- A dark frame between a toy robot's helmet and its lit visor lens. It hides the gap round the lens and stops light leaking at the edge.
- Datum: floor of the helmet's visor mouth, on the head's middle line; z outward.
- Mouth: symmetric, corners on one side at (9, 12.7), (12.8, 15.4), (21, 15.4), (27.6, 10.1), (27.6, −8.9) and (18.3, −14.6) mm, true at z = 4.4; its walls open outward by 1.5°.
- Lens: 50 × 24.6 mm, back face at z = 1.2, front at z = 4. It is symmetric, with corners on one side at (10.8, 10.6), (13.5, 12.7), (20.3, 12.7), (25, 8.9), (25, −7.4) and (18.3, −11.9) mm, true at the front; its sides widen toward the back by 3°. It is drawn back by screws from behind.
- Light channel: an oval 43.8 × 20.8 mm, centred at y = −0.5, comes through from behind to z = 1.1.
- In full view; 100,000 a year.

The lens is pulled back from behind, so the frame needs no fixing of its own: a floor trapped between lens and helmet is enough. That floor is 1.2 mm thick, which puts the lens at its level.

A 44 × 21 mm oval window lets the light channel through with 0.1 mm a side. What remains of the floor is an opaque ledge under the lens's edge.

Round it stands a rim, 2.6 mm high in all and about 1 mm thick. It follows the mouth with some 0.15 to 0.3 mm of gap, and its inner face slopes outward by 6°. The lens ends 1.4 mm above the rim, and the eye sees a black groove instead of a joint, 0.8 mm wide along the middle of the upper edge and 1 to 1.4 mm elsewhere.

Black ABS, injection moulded in a polished cavity, gives the gloss without paint. The rim's walls have draft toward the front and nothing is undercut, so the mould needs no slides.

The model, in CadQuery:

```python
"""Visor bezel. The floor of the visor mouth lies at z = 25.6 here, not at z = 0; x and y are the brief's."""

import math
import cadquery as cq

VISOR_MOUTH = [(9, 12.7), (12.8, 15.4), (21, 15.4), (27.6, 10.1), (27.6, -8.9), (18.3, -14.6)]
VISOR_Y, VISOR_FLOOR, BEZEL, BEZEL_RIM, LENS_Z = -0.5, 25.6, 1.2, 28.2, 29.6
VISOR_WINDOW = (44, 21)


def both(side):
    """An outline that is symmetric about x = 0, from its right side."""
    return [*side, *((-x, y) for x, y in reversed(side) if x)]


def normals(points):
    """The inward normal of each side of a closed outline."""
    sides = list(zip(points, [*points[1:], points[0]]))
    way = math.copysign(1, sum(a[0] * b[1] - b[0] * a[1] for a, b in sides))
    return [(way * (a[1] - b[1]) / math.dist(a, b), way * (b[0] - a[0]) / math.dist(a, b)) for a, b in sides]


def inset(points, gap):
    """A closed outline with its sides moved inward by one gap."""
    ways, out = normals(points), []
    for i, (u, v) in enumerate(points):
        mean = (cq.Vector(*ways[i]) + cq.Vector(*ways[i - 1])) / 2
        move = mean * (gap / mean.dot(mean))
        out.append((u + move.x, v + move.y))
    return out


def pad(points, z0, z1, draft=1.0):
    """A prism that narrows toward +z by draft (widens, if negative), with its outline true at z = z0."""
    return (
        cq.Workplane("XY", origin=(0, 0, z0))
        .polyline(points).close()
        .workplane(offset=z1 - z0)
        .polyline(inset(points, (z1 - z0) * math.tan(math.radians(draft)))).close()
        .loft(ruled=True)
    )


window = (
    cq.Workplane("XY", origin=(0, VISOR_Y, VISOR_FLOOR))
    .slot2D(*VISOR_WINDOW)
    .extrude(BEZEL)
)

bezel = (
    pad(inset(both(VISOR_MOUTH), 0.25), VISOR_FLOOR, BEZEL_RIM, 2)
    .cut(pad(inset(both(VISOR_MOUTH), 1.4), VISOR_FLOOR + BEZEL, LENS_Z, -6))
    .cut(window)
)

result = bezel
```
